Design the top cover of a guide robot's head. Under it sit two radio aerials and a steerable laser pointer, which shines forwards through the cover's front.

Datum: the flat top of the head, on the cover's vertical axis.

1. Cover an opening that reaches 83 mm to each side, 62 ahead and 56 behind.
2. End no higher than 71 mm, the robot's height limit.
3. Fix to two upright metal cheeks inside the head. Their outer faces are 79 mm to each side, with an M3 thread in each, on the axis line and 16 mm below the datum. The screws go in from the sides before the head's rear shell is fitted.
4. Let out the pointer's beam, 17 mm above the datum, and clear the pointer. Its nose, 8 mm across, ends 72 mm ahead, and its case stands 23 mm up.
5. Clear the aerials, which stand 25 mm up, 30 to each side and 30 ahead.
6. Let radio through, and survive slaps and damp cloths.

Yearly need: 1,000.

Radio rules out metal, and slaps ask for a tough plastic, so the cap is moulded in polycarbonate with a wall of about 2 mm. A polished tool gives the gloss.

It is a round dome with a brim 168 mm across, which just covers the opening at its widest. The brim hangs 0.2 mm above the head at the closest, so it does not rub. The gap grows to about 2 mm in front and 3.5 mm behind, where the head's top falls away. The top ends 71 mm up, with a large rounded edge that sheds knocks and leaves ample room over the aerials.

Two legs reach down outside the cheeks, within 0.1 mm of their faces, and each takes one M3 screw through a 3.4 mm hole. They widen towards the dome for strength and for release from the tool.

The beam leaves by an open port about 9 mm across: a window there would scatter it and gather scratches. The pointer's nose ends just inside the port, clear of the wall. Slides form the port and the two screw holes, which lie across the tool's opening direction.

The part in CadQuery (millimetres):

```python
"""Cap. The origin lies on the cap's axis at floor level, so the brief's datum is at z = 929; ahead is -y."""

import cadquery as cq

HEIGHT = 1000
HEAD_Z1 = 929
CAP_BRIM_R = 84
CAP_FOOT_R = 78
CAP_TOP_R = 63
CAP_EDGE_R = 20
CAP_Z, CAP_SCREW_Z = HEAD_Z1 + 0.2, 913
PLATE = 3
POINTER_Z = 946
CHEEK_X = 76


def turn(profile):
    """Revolves a profile of (radius, z) points about z."""
    return cq.Workplane("XZ").polyline(profile).close().revolve(360, (0, 0), (0, 1))


def cap_body(under=0):
    brim_z, foot_z, top_z = CAP_Z + 3 - 0.6 * under, CAP_Z + 8 - 0.6 * under, HEIGHT - under
    body = turn([(0, CAP_Z), (CAP_BRIM_R - under, CAP_Z), (CAP_BRIM_R - under, brim_z), (CAP_FOOT_R - under, foot_z),
                 (CAP_TOP_R - 0.8 * under, top_z), (0, top_z)])
    for z, r in ((top_z, CAP_EDGE_R - under), (foot_z, 6 + under), (brim_z, 3 - under)):
        body = body.edges(cq.selectors.NearestToPointSelector((0, 0, z))).fillet(r)
    return body


def pointer_port():
    """The open port that the pointer's beam leaves by"""
    return cq.Workplane(obj=cq.Solid.makeCone(4.6, 5.6, 60, cq.Vector(0, 9 - CAP_FOOT_R, POINTER_Z), cq.Vector(0, -1, 0)))


# screwed to the head frame's cheeks
inner, foot, root = CHEEK_X + PLATE, CAP_SCREW_Z - 5, CAP_Z + 9
legs = (
    cq.Workplane("XZ")
    .polyline([(inner + 0.1, foot), (inner + 2.6, foot), (inner + 3.5, root), (inner - 0.2, root)])
    .close()
    .extrude(8, both=True)
    .mirror("YZ", union=True)
    .intersect(
        cq.Workplane("YZ")
        .polyline([(5.5, foot), (6.2, root), (-6.2, root), (-5.5, foot)])
        .close()
        .extrude(100, both=True)
    )
    .intersect(turn([(0, foot), (CAP_BRIM_R, foot), (CAP_BRIM_R, CAP_Z + 1.5), (CAP_FOOT_R, CAP_Z + 6.8), (0, CAP_Z + 6.8)]))
)

cap = (
    cap_body()
    .cut(cap_body(2))
    .union(legs)
    .cut(cq.Workplane("YZ").center(0, CAP_SCREW_Z).circle(3.4 / 2).extrude(90, both=True))
    .cut(pointer_port())
)

result = cap
```
